A sliding tray on a moving cart must lock itself shut and open with the same fingers that pull it. Three a year.

Datum: the tray's underside, on its middle line; y runs into the cabinet, and the tray opens towards -y. A fixed striker lies 15 mm below, from y -18.5 to -12, with its upper front edge bevelled. A fixed tube of the same height runs from y 14.5 to 29.5. Fingers reach up into a groove from y -42 to -24. The groove's rear wall, 3 mm thick, has a notch 28 mm wide and 17 mm deep. Behind y 35 the tray's underside is free for fixing.

The loaded tray weighs about 3 kg, and a jolt may pull on the latch with 15 N. Lifting it should take no more than about 8 N.

One springy piece can be hook, spring and finger tab together. PA12 bends repeatedly without cracking, and at three a year it is printed.

A block, 30 mm long, is bonded under the tray from y 40. From it a leaf 26 mm wide and 3 mm thick runs forward, over the tube and striker and through the notch. Its hook drops 3.5 mm behind the striker, with 0.8 mm of play. A 25° ramp on the hook's rear side lifts it over the striker when the tray is pushed in.

In the groove the leaf widens to a 60 x 12 mm tab, so fingers find it anywhere near the middle. Raising the hook by 3.5 mm takes about 5 N at the tab, 71 mm from the root. That bends the root to 5.3 x 71 / 39 = 10 MPa, low enough for daily use. A 1.5 mm fillet eases the root's upper corner.

The model, in build123d:

```python
"""Tray latch. A leaf under the tray whose hook drops behind the striker; the fingers in the groove lift it by its tab.

Heights count from the cabinet's underside: the tray's underside lies at z = 681."""

import math
from build123d import *

BOND = 0.15
PANEL = 3
PLATE = 6
BOW_OUT = 45
LATCH_W, LATCH_BITE, LATCH_PLAY, LATCH_RAMP, LATCH_FILLET = 26, 3.5, 0.8, 25, 1.5  # leaf's width, hook's bite and play, ramp's angle, root's fillet
TRAY_LEAF_T = 3
TRAY_LEAF_HS = (667.5, 674)
TRAY_ROOT_YS = (40, 70)
TRAY_TAB = (60, 12)
STRIKER_YS = (-18.5, -12)
LOCK_RAIL_H = 645
STIFFENER = 15
TRAY_H = 681
PARTITION_H = LOCK_RAIL_H + PLATE
STRIKER_TOP = PARTITION_H + STIFFENER


def latch_hook(face, over, under):
    """A hook's corners under a leaf: it stands behind a face at y, bites under the height over, and has a ramp at its back."""
    y, low = face + LATCH_PLAY, over - LATCH_BITE
    return [(y, under), (y, low), (y + 2, low), (y + 2 + (under - low) / math.tan(math.radians(LATCH_RAMP)), under)]


(root, end), (low, high), t, tip = TRAY_ROOT_YS, TRAY_LEAF_HS, TRAY_LEAF_T, 2 * PANEL - BOW_OUT
hook = latch_hook(STRIKER_YS[1], STRIKER_TOP, low)
with BuildPart() as latch:
    with BuildSketch(Plane.YZ) as section:
        Polygon((tip, low), *hook, (root, high), (end, high), (end, TRAY_H - BOND), (root, TRAY_H - BOND), (root, high + t), (hook[-1][0], low + t), (tip, low + t), align=None)
        fillet(section.vertices().sort_by_distance((root, high + t, 0))[0], LATCH_FILLET)
    extrude(amount=LATCH_W / 2, both=True)
    with BuildSketch(Plane.XY.offset(low)):
        with Locations((0, tip)):
            RectangleRounded(*TRAY_TAB, 3, align=(Align.CENTER, Align.MIN))
    extrude(amount=t)

result = latch.part
```
